Rope sheaves are needed inside an air cylinder, where nobody can oil them: three to a crane, 450 a year.

- Rope: 2.4 mm steel core, nylon coat to 3.2 mm outside. It wraps half a turn, at up to 0.48 m/s. The pitch diameter must be at least 20 times the core.
- Tension: up to 583 N, so 1.17 kN on the sheave.
- Bearing: one sealed 608 ball bearing, 8 x 22 x 7 mm, which must stay in place without other parts. Spacers of 12 mm diameter touch its inner ring on both sides.
- Room: the cylinder's bore is 80 mm. Two sheaves run side by side on one pin across its axis, their middles 8.5 mm to each side of it.

A bigger sheave is kinder to the rope, so I take what the bore allows. With a 66 mm pitch diameter the rim is 73 mm across and 10 mm wide, and its outer corner passes the bore by about 1.2 mm. The ratio is 27 times the core, where 20 is asked.

Acetal runs dry and spares the nylon coat. The groove has a 1.7 mm radius for the rope's 1.6 mm radius, and its flanks open at 15 degrees.

The bearing presses into a 21.9 mm seat against a 19.5 mm lip. It snaps past a 21.6 mm bead, which then holds it in. The seat carries 1,170 / (22 × 7) = 7.6 MPa. The lip's opening clears the spacers.

At 450 a year, turning from rod avoids a mould and keeps groove and seat true to each other.

The part in CadQuery (millimetres):

```python
"""Large sheave."""

import math
import cadquery as cq


def polar(radius, angle):
    return radius * math.cos(math.radians(angle)), radius * math.sin(math.radians(angle))


ROPE_D, GROOVE_R, GROOVE_FLARE, RIM, ROLLER_W = 3.2, 1.7, 15, 3.5, 10
LARGE_PITCH = 66
BALL_W = 7
BALL_SEAT = 21.9
BALL_LIP = 19.5
BALL_BEAD = 21.6
ROLLER_INSIDE = [(BALL_LIP / 2, -ROLLER_W / 2), (BALL_LIP / 2, -BALL_W / 2), (BALL_SEAT / 2, -BALL_W / 2), (BALL_SEAT / 2, BALL_W / 2),
                 (BALL_BEAD / 2, BALL_W / 2), (BALL_BEAD / 2, ROLLER_W / 2 - 0.8), (BALL_SEAT / 2 + 0.2, ROLLER_W / 2)]


def revolved(outside, inside):
    """A round piece; both lines are (radius, z) with z rising."""
    return (
        cq.Workplane("XZ")
        .polyline([*outside, *reversed(inside)])
        .close()
        .revolve(360, (0, 0, 0), (0, 1, 0))
    )


def roller_rim(d):
    return [(d / 2 - 0.5, -ROLLER_W / 2), (d / 2, 0.5 - ROLLER_W / 2), (d / 2, ROLLER_W / 2 - 0.5), (d / 2 - 0.5, ROLLER_W / 2)]


def rope_groove(pitch):
    """A groove with a round bottom and flared flanks, to be cut."""
    bottom = (pitch - ROPE_D) / 2
    center = bottom + GROOVE_R
    apex = center - GROOVE_R / math.sin(math.radians(GROOVE_FLARE))
    out, wide = polar(14, GROOVE_FLARE)
    dx, dz = polar(GROOVE_R, 90 + GROOVE_FLARE)
    return (
        cq.Workplane("XZ")
        .moveTo(center + dx, -dz)
        .threePointArc((bottom, 0), (center + dx, dz))
        .lineTo(apex + out, wide)
        .lineTo(apex + out, -wide)
        .close()
        .revolve(360, (0, 0, 0), (0, 1, 0))
    )


pitch = LARGE_PITCH

result = revolved(roller_rim(pitch + 2 * RIM), ROLLER_INSIDE).cut(rope_groove(pitch))
```
